On the sloping rear face of a battery lifter, a removable cover closes a 284 × 148 mm service opening and carries the controls. The flat face measures 320 × 172 mm, and six M4 threads lie at 149.5 mm left and right of the opening's centre, at heights of −66, 0 and 66 mm. It has to hold a snap-in display (body 90 × 42, bezel 100 × 52 mm) and a snap-in switch (19 × 12.7 mm) whose catches sit 1.6 mm behind the bezel, a 40 mm gauge and a 28 mm horn with ring nuts of 46 and 32 mm across flats, an 8 mm charging socket, and two 12 mm push buttons with 18 mm nuts that one hand must not be able to press together. All wiring is done before fitting, everything behind must pass the opening, and the yearly number is 300.

The cover is a flat blank of 1.25 mm DC01, laser-cut and powder coated. With 0.06 to 0.08 mm of powder on both faces, a 1.5 mm sheet would be 1.62 to 1.66 mm thick, and the catches at 1.6 mm would not spring out. Coated, the 1.25 mm sheet is 1.37 to 1.41 mm thick, which gives the display and the switch about 0.2 mm of play and lets them latch even if the sheet runs 0.1 mm over. The cover needs no folds, since the housing's face backs it all round.

At 312 × 166 mm it overlaps the opening by 14 mm at the sides and 9 mm above and below. The six screw holes sit in the wide side margins.

The two buttons go first, as far apart as the opening allows. An 18 mm nut is 10.4 mm from centre to corner, so at 130 mm from the middle it passes the opening's edge with 1.6 mm to spare. That puts the buttons 260 mm apart, beyond one hand's span.

Horn, gauge and display share the buttons' line, 44 mm above the centre, where the operator reads them together. Switch and socket sit lower, at −20 mm. The cut-outs have 0.2 to 0.4 mm of play for the units' bodies.

CAD program (FreeCAD, mm):

```python
"""Back cover. Carries the controls, and is wired on the bench."""

import FreeCAD as App
import Part
from FreeCAD import Vector

SHEET = 1.25  # with powder on both faces it still fits under the catches, at 1.6
COVER = (312, 166)
COVER_SCREWS = [(u, v) for u in (-149.5, 149.5) for v in (-66, 0, 66)]
SCREEN, GAUGE, HORN, SWITCH, SOCKET = (50, 44), (-42, 44), (-95, 44), (70, -20), (110, -20)  # on the back cover
PANEL_BUTTONS = [(-130, 44), (130, 44)]
GAUGE_D = 40
HORN_D = 28

cover = Part.makeBox(*COVER, SHEET, Vector(-COVER[0] / 2, -COVER[1] / 2, 0))
corners = [e for e in cover.Edges if abs(e.tangentAt(e.FirstParameter).z) > 0.9]
cover = cover.makeFillet(6, corners)

cutters = []
for (u, v), width, height in ((SCREEN, 90.2, 42.2), (SWITCH, 19.2, 12.9)):
    cutters.append(Part.makeBox(width, height, SHEET, Vector(u - width / 2, v - height / 2, 0)))

for d, places in ((GAUGE_D + 0.4, [GAUGE]), (HORN_D + 0.4, [HORN]), (12.2, PANEL_BUTTONS), (8.2, [SOCKET]), (4.8, COVER_SCREWS)):
    for u, v in places:
        cutters.append(Part.makeCylinder(d / 2, SHEET, Vector(u, v, 0)))

result = cover.cut(cutters)
Part.show(result)
```
